This plate is the foundation of a 16 kg bench instrument. Positions are x, y in mm from the lift axis, y to the rear; 200 a year.

1. Housing: stands on the top face, sides at x ±125 from y -93 to 187, front bowed to radius 180 about (0, 36.5). M4 screws from below at (±116, -60) and (±116, 105); the welded housing varies by half a millimetre.
2. Levelling feet: M8 studs from below at (0, -126) and (±110, 142), at least 8 mm engaged when 5 mm out from a 13 mm setting.
3. Posts: M8 screws from below at (±55, 163).
4. A lift unit, x ±49, y -28 to 60, passes up through. Its carrier takes M4 screws from below at (±59.5, -24) and (±59.5, 56).
5. On top: M4 at (80, 165) and (99, 165); M3 at (±35, 79) and (±35, 179). M3 from below at (80, 44.5) and (80, 99.5). The M4 pair holds the mains inlet's earthed steel bracket, which must also earth this plate, since it can be touched.
6. One person carries the instrument.

The plate must give thread to feet and carriers without adding much to a carried load. I choose 15 mm aluminium 6061, milled, drilled, tapped and painted black. It weighs 2.8 kg; steel would weigh 8.0 kg. Paint all over would leave the plate's earth to chance. Before painting, I therefore have the threads and the top face under the bracket's whole foot, x 56 to 108 and y 157 to 184, masked, so that the earthed bracket seats on bare metal; with only rings bared round its screws, the foot would stand on the paint about them. This mask cuts across the seat of the post at (55, 163), so a 27 mm circle round each post hole is masked too, or that post would lean.

The thickness gives the foot studs their 13 mm of thread, and takes blind M4 threads 10 mm deep with 2.1 mm more for the tap, without breaking through.

The outline follows the housing. The lift passes through a 106 x 96 mm opening centred at y 16, which leaves 4 mm along every side; its 9 mm corner radius suits a cutter and still clears the unit's square corners. Housing screws get 5.5 mm holes to absorb the weldment's error, while the post holes are 9 mm.

The part in CadQuery (millimetres):

```python
"""Base plate."""

from math import sqrt
import cadquery as cq

HALF, FRONT, BACK, BOW_R = 125, -93, 187, 180
BOW_Y = FRONT + sqrt(BOW_R**2 - HALF**2)
BASE_T = 15
FEET = [(0, -126), (-110, 142), (110, 142)]
FLANGE_X = HALF - 9
HOUSING_SCREWS_Y = (-60, 105)
CLEAR = {2: 2.4, 3: 3.4, 4: 4.5, 8: 9, 10: 10.5}
CORE = {2: 1.6, 3: 2.5, 4: 3.3, 6: 5, 8: 6.8, 10: 8.5}
WIDE_HOLE = 5.5
HATCH = (106, 96)
HATCH_Y = 16
HATCH_LAP = 13
HATCH_THREAD = 10
HATCH_SCREWS = [(s * (HATCH[0] + HATCH_LAP) / 2, HATCH_Y + y) for s in (-1, 1) for y in (-40, 40)]
POSTS = [(-55, 163), (55, 163)]
BOARD_Y = 129
BOARD_HOLES = [(x, y) for x in (-35, 35) for y in (-50, 50)]
SUPPLY_AT = (80, 72)
SUPPLY_PITCH = 55
INLET_FEET = [(80, 165), (99, 165)]


def bores(d, depth, places, z, along):
    return cq.Workplane("XY", origin=(0, 0, z)).pushPoints(places).circle(d / 2).extrude(along * depth)


def tapped(m, depth, places, z=0, along=-1):
    """Blind threads, with their core holes three pitches deeper."""
    core_depth = depth + 3 * (m - CORE[m])
    return bores(m, depth, places, z, along).union(bores(CORE[m], core_depth, places, z, along))


def bowed(half, back):
    """The body's plan, with its bowed front."""
    front = BOW_Y - sqrt(BOW_R**2 - half**2)
    return (
        cq.Workplane("XY")
        .moveTo(-half, front)
        .threePointArc((0, BOW_Y - BOW_R), (half, front))
        .lineTo(half, back)
        .lineTo(-half, back)
        .close()
    )


BASE_HOLES = {CLEAR[8]: POSTS,
              WIDE_HOLE: [(x, y) for x in (-FLANGE_X, FLANGE_X) for y in HOUSING_SCREWS_Y],
              CLEAR[3]: [(SUPPLY_AT[0], SUPPLY_AT[1] + s * SUPPLY_PITCH / 2) for s in (-1, 1)]}
BOARD_POSTS = [(x, BOARD_Y + y) for x, y in BOARD_HOLES]
BASE_THREADS = [(4, 10, INLET_FEET), (3, 7, BOARD_POSTS)]

base = bowed(HALF, BACK).extrude(-BASE_T)
for d, places in BASE_HOLES.items():
    base = base.cut(bores(d, BASE_T, places, 0, -1))
base = base.cut(bores(8, BASE_T, FEET, 0, -1))

# the lift comes out downward
hatch = (
    cq.Workplane("XY")
    .center(0, HATCH_Y)
    .rect(*HATCH)
    .extrude(-BASE_T)
    .edges("|Z")
    .fillet(9)
)
base = base.cut(hatch)

base = base.cut(tapped(4, HATCH_THREAD, HATCH_SCREWS, -BASE_T, 1))
for m, depth, places in BASE_THREADS:
    base = base.cut(tapped(m, depth, places))

# Before painting, mask all threads and, on the top face, the earthed bracket's seat
# (x 56 to 108, y 157 to 184) and a 27 mm circle round each post hole.
result = base
```
